Design the pivot on which the latch handle of a folding drone arm turns. A threaded link pulls on the middle of this pin, and the handle swings round it by hand.

Datum: the pin's centre.
- The handle has a reamed 14 mm eye, 32 mm wide in all. A slot in its middle lets the link through. It is 6.8 mm wide at the pin's axis and widens to 7.2 mm at the edge of the eye, where the link leaves the shut handle's eye.
- The link has an M6 × 0.75 thread. It comes in square to the pin and reaches 3.5 mm past its centre.
- The link pulls with up to 5.7 kN.
- The handle swings 120° at each folding, a few times a day.
- Nothing may stand out of the handle's sides.
- Fertiliser mist and hosing, no regular greasing.
- 80,000 a year.

A plain round pin does it, because the link itself can keep the pin from sliding out. The pin is 13.9 mm across, which leaves 0.1 mm of play in the eye, and 30 mm long, which sets each end 1 mm inside the handle. Its ends are bevelled so that it slips in. The 6 mm link has 0.6 mm of play to either side where it leaves the eye, so a pin as long as the handle is wide, 32 mm, could slide that far out of it. This one stays at least 0.4 mm inside.

The link's M6 × 0.75 thread goes right through the middle, square to the axis. The link fills 10.5 mm of it, and a through hole is easier to tap and rinse than a blind one.

That hole is also the weakest section. With half of 5.7 kN on each side of the handle, the bending moment there is about 22 N·m and the stress about 230 MPa. Cold-worked 304 yields near 450, and it stands the fertiliser without a coating that the handle would rub off. The blank is headed from wire, then drilled, tapped, tumbled and passivated.

The model, in OpenSCAD:

```openscad
// Handle pin.

$fn = 96;

LATCH_PIN_D = 14;
LATCH_H = 16;  // half the handle's width
HANDLE_PIN_H = LATCH_H - 1;  // half the pin's length: the link lets it slide by 0.6 mm
THREAD_D = 6;  // M6 x 0.75, across the pin
eps = 1;

HANDLE_PIN_PROFILE = [
    [0, -HANDLE_PIN_H],
    [6.4, -HANDLE_PIN_H],
    [LATCH_PIN_D / 2 - 0.05, 0.6 - HANDLE_PIN_H],
    [LATCH_PIN_D / 2 - 0.05, HANDLE_PIN_H - 0.6],
    [6.4, HANDLE_PIN_H],
    [0, HANDLE_PIN_H]
];

difference() {
    rotate_extrude()
        polygon(HANDLE_PIN_PROFILE);

    rotate([0, 90, 0])
        cylinder(d = THREAD_D, h = LATCH_PIN_D + 2 * eps, center = true);
}
```
